Between the gear and the motor of a large robot joint, something must hold the front shaft bearing and keep the gear's grease out of the motor. Please design it; we build 4,500 joints a year.

Heights run from the joint's output face toward the motor.
- Motor bell: aluminium, bore 82 mm from 57 to a step at 61, wall 2 mm there. The piece enters from the gear side.
- Gear: its parts end at 56.5.
- Bearing: 30 x 42 x 7 mm, its gear-side face at 62.
- Shaft seal: 30 x 37 x 4 mm, from 57.6 to 61.6.
- Motor winding: starts at 64.5, inner radius 26 mm. The rotor starts at 71.

The shaft turns at 3,000 rpm. A spring presses the bearing toward the gear with 50 N, and the gear adds up to about 120 N. Bearing and bell must share one axis.

This is a round plate with a nose, turned from 6061-T6, like the bell round it, so the fit keeps with temperature.

The plate is 4 mm thick and fills the bell from 57 to its step at 61. Its rim is 82.07 mm, a press fit of 0.07. The thrust pushes it back out toward the gear, so the press has to hold 170 N. With a 2 mm bell wall the pressure is about 2.6 MPa; over 3.4 mm of contact and at a friction of 0.15 that gives about 340 N. No screws are needed where there is no room for heads.

The nose reaches to 69, the bearing's full width, and is 47 mm outside. That leaves a 2.5 mm wall round the bearing and 2.5 mm to the winding. The seat is 41.99 mm, just tight, with a shoulder at 62 that takes the thrust. The seal's 37 mm bore lies behind it on the same axis.

The part in build123d (millimetres):

```python
"""Large front flange."""

from collections import namedtuple
from functools import cache
from build123d import *

TIGHT = 0.07
BEARING_FIT = 0.01
LEAD_IN = 0.4


def two_sizes(**pairs):
    return [namedtuple("Joint", pairs)(*sizes) for sizes in zip(*pairs.values())]


LARGE, SMALL = two_sizes(
    name=("Large", "Small"),
    # housing and cap
    od=(115, 77), length=(136, 99), cross=(76, 55), branch=(62, 47), seam=(0.4, 0.4),
    cap_eye=(90, 60), cap_circle=(107, 71), cap_screw=(2.5, 2), cap_h=(2.2, 2),
    skirt=(110, 72), seat=(104, 69), neck=(83.5, 53.5), bore=(102, 67), shoulder=((26, 34), (18, 23)),
    # coupling between a joint and the next link
    pilot=(86, 52), pilot_h=(3, 2.5), lip=(10, 7), rim=(6, 4.5), dowel=(4, 3), gland=((1.7, 2.7), (1.3, 2)),  # gland: the lip seal's groove, deep and wide
    link_circle=(97, 62), link_count=(10, 8), link_screw=(4, 3), link_len=(14, 10),
    eye=(7.4, 5.9), twist=(8, 10), key_way=(4, 3.4),  # the output flange's keyholes: eye and angle; the hole that leads a long key down to them
    # strain wave gear, sizes 25 and 14, and its crossed roller bearing
    hub=(11, 8), hub_od=(60, 36), hub_bore=(26, 14), hub_circle=(42, 23), hub_count=(8, 6), hub_screw=(8, 4), hub_len=(30, 20),
    race=(70, 42), cup=(61, 35), boss_top=(31, 21), teeth=((46, 57), (28, 35)), spline_od=(82.5, 52.5),
    gear_circle=(94, 61), gear_count=(8, 6), gear_screw=(4, 3), gear_len=(20, 16),
    # motor cartridge
    bell_od=(86, 55), register=(82, 52), bell_foot=((101, 5), (66, 3)), bell_room=(77, 48), rear=((93, 102), (60, 67)), plate=(4, 3),
    stator=(80, 50), stack=((70, 87), (44, 56)), winding=(5.5, 3.5), rotor=(49, 30), rotor_seat=(33, 19.5),
    bearing=((30, 42, 7), (17, 26, 5)), front=(62, 38.5), seal=((37, 4), (23, 3)), nose=(47, 30), wave=((4, 0.45), (3, 0.3)),
    shaft_bore=(23, 12), bush_seat=(24, 13), shaft_end=(28, 16), flats=(26.5, 15), collar=((35, 2), (20.5, 1.5)), shaft_top=(118, 79),
    brake=((60, 14), (36, 11)), lead=((34.6, 7, 16), (21.2, 6, 13)), tube=(21, 11),  # lead: radius, width and length of the slot that passes the motor's plug
    output_ring=(31, 19), motor_ring=((37, 45), (24, 32)), poles=(64, 44),  # the encoders' magnets
    # driver board
    board_z=(124, 85), board=((98, 18), (64, 12)), notch=((36, 28), (24, 17)), post_circle=(76, 47), post=(3, 2.5),
    wire=((5, 2), (3, 1.6)), socket_y=((5.5, -7), (6, -4.8)), socket_h=(4, 1.6),  # power pair and bus pair; their height over the board
    sockets=((-27, 30, 30), (-19, 16, 17)),  # x of the mouths: the two that face the tube, then power and bus at the notch
    tie=((-11.8, -6, 8), (-13.3, -5.5, 7.5)),  # x of the tie that takes the twist off the incoming leads, and y of its two holes
    phase=((1.8, 3.5), (1.2, 2.5)), mouths=((32, 36), (22.5, 24.5)),  # the motor's leads, thick and apart; radii of the motor's and the brake's socket
)
fixed_seat = lambda j: (j.bearing[1] - BEARING_FIT) / 2


def outline(*corners, plane=Plane.XY):
    """A polygon. A corner (x, y, c) is chamfered by c, and (x, y, 0, r) is rounded by r."""
    with BuildSketch(plane) as sketch:
        Polygon(*[c[:2] for c in corners], align=None)
        for c in corners:
            if len(c) > 2:
                vertex = sketch.vertices().sort_by_distance((*c[:2], 0))[0]
                fillet(vertex, c[3]) if len(c) > 3 else chamfer(vertex, c[2])
    return sketch.sketch


def section(*corners):
    """Half the section of a round piece, in radius and height."""
    return outline(*corners, plane=Plane.XZ)


@cache
def make_front_flange(j):
    base, rim, top, c = j.teeth[1], (j.register + TIGHT) / 2, j.front + j.bearing[2], LEAD_IN
    with BuildPart() as flange:
        revolve(section((j.seal[0] / 2, base, 0.2), (rim, base, c), (rim, base + j.plate, 0.2), (j.nose / 2, base + j.plate), (j.nose / 2, top, c), (fixed_seat(j), top, c),
                        (fixed_seat(j), j.front), (j.seal[0] / 2, j.front)), Axis.Z)
    return flange.part


L = LARGE

result = make_front_flange(L)
```
